- Job: end fitting of a porcelain post, which lets it be bolted down at either end.
- Datum: centre of the flat bolting face.
- Porcelain: an 86 mm neck on the same axis, ending 18 mm from the face. It is held by cement, which needs more than 2 mm all round.
- The first porcelain shed starts 72 mm from the face. Stay below 68 mm, to keep the air gap between the post's two ends.
- Bolts: four M12 on a 76.2 mm circle, entering up to 12.5 mm from the face.
- Worst load: about 230 N m of bending at the foot of the post.
- Outdoors, up to 38 kV on the metal; no sharp edges.
- Needed: 2,000 a year.

Bending has to pass from a straight ceramic neck through cement into four bolts. A deep cup does this, and ductile iron takes the tension in its rim. It is sand-cast over a core, faced, drilled, galvanised and only then tapped, as zinc in the threads would keep the bolts out.

The cup is 64 mm high with a 15 mm floor, so the neck sits 46 mm deep. The M12 threads run right through the floor. Blind holes would need a thicker floor and take depth from the socket.

The socket narrows from 97 mm at the floor to 94 mm at the mouth. Set cement can't slide out of that taper, and it is 4 mm thick at its thinnest beside the neck.

The wall grows from about 6 mm near the floor to 8 mm below the bead. A rounded bead, 113 mm across, thickens the mouth, where the tilting neck pushes outwards, and leaves no sharp live edge. The outside has 1.5° of draft up to the bead, where the mould parts.

The part in FreeCAD (millimetres):

```python
"""Post cap."""

import FreeCAD as App
import Part
from FreeCAD import Vector
from math import radians, sin, cos, tan, sqrt

DRAFT = 1.5
CAST_FILLET = 3
M12 = 12
BOLT_CIRCLE = 76.2
CAP_D, CAP_H, BEAD_D, BEAD_R = 107, 64, 113, 3
CAP_FLOOR, SOCKET_D, SOCKET_MOUTH = 15, 97, 94  # a dovetail socket keys the cement


def socket():
    room = Part.makeCone(SOCKET_D / 2, SOCKET_MOUTH / 2, CAP_H - CAP_FLOOR, Vector(0, 0, CAP_FLOOR))
    floor_edge = [e for e in room.Edges if e.CenterOfMass.z < CAP_FLOOR + 1]
    return room.makeFillet(2 * CAST_FILLET, floor_edge)


def arc(centre, radius, start, end):
    """The shorter arc from start to end."""
    middle = centre + ((start + end) * 0.5 - centre).normalize() * radius
    return Part.Arc(start, middle, end).toShape()


def cap_casting():
    draft = radians(DRAFT)
    up_wall = Vector(sin(draft), 0, cos(draft))
    off_wall = Vector(cos(draft), 0, -sin(draft))

    # centres of the foot fillet, the bead and the fillet under the bead
    foot_x = CAP_D / 2 + (BEAD_R + CAST_FILLET) * tan(draft) - CAST_FILLET / cos(draft)
    foot = Vector(foot_x, 0, CAST_FILLET)
    bead = Vector(BEAD_D / 2 - BEAD_R, 0, CAP_H - BEAD_R)
    reach = BEAD_R + CAST_FILLET
    out = CAST_FILLET + (CAP_D / 2 - bead.x) * -cos(draft) + CAP_H * sin(draft)
    neck = bead + off_wall * out - up_wall * sqrt(reach**2 - out**2)

    bottom = Vector(foot.x, 0, 0)
    wall_start = foot + off_wall * CAST_FILLET
    wall_end = neck - off_wall * CAST_FILLET
    bead_start = bead + (neck - bead) * (BEAD_R / reach)
    bead_end = Vector(bead.x, 0, CAP_H)

    section = Part.Wire([
        Part.makeLine(Vector(0, 0, 0), bottom),
        arc(foot, CAST_FILLET, bottom, wall_start),
        Part.makeLine(wall_start, wall_end),
        arc(neck, CAST_FILLET, wall_end, bead_start),
        arc(bead, BEAD_R, bead_start, bead_end),
        Part.makeLine(bead_end, Vector(0, 0, CAP_H)),
        Part.makeLine(Vector(0, 0, CAP_H), Vector(0, 0, 0)),
    ])
    return Part.Face(section).revolve(Vector(0, 0, 0), Vector(0, 0, 1), 360)


cap = cap_casting().cut(socket())
for angle in (0, 90, 180, 270):  # tapped through the floor, which leaves the socket deep
    centre = Vector(cos(radians(angle)), sin(radians(angle)), 0) * (BOLT_CIRCLE / 2)
    cap = cap.cut(Part.makeCylinder(M12 / 2, CAP_H, centre))

result = cap
Part.show(result)
```
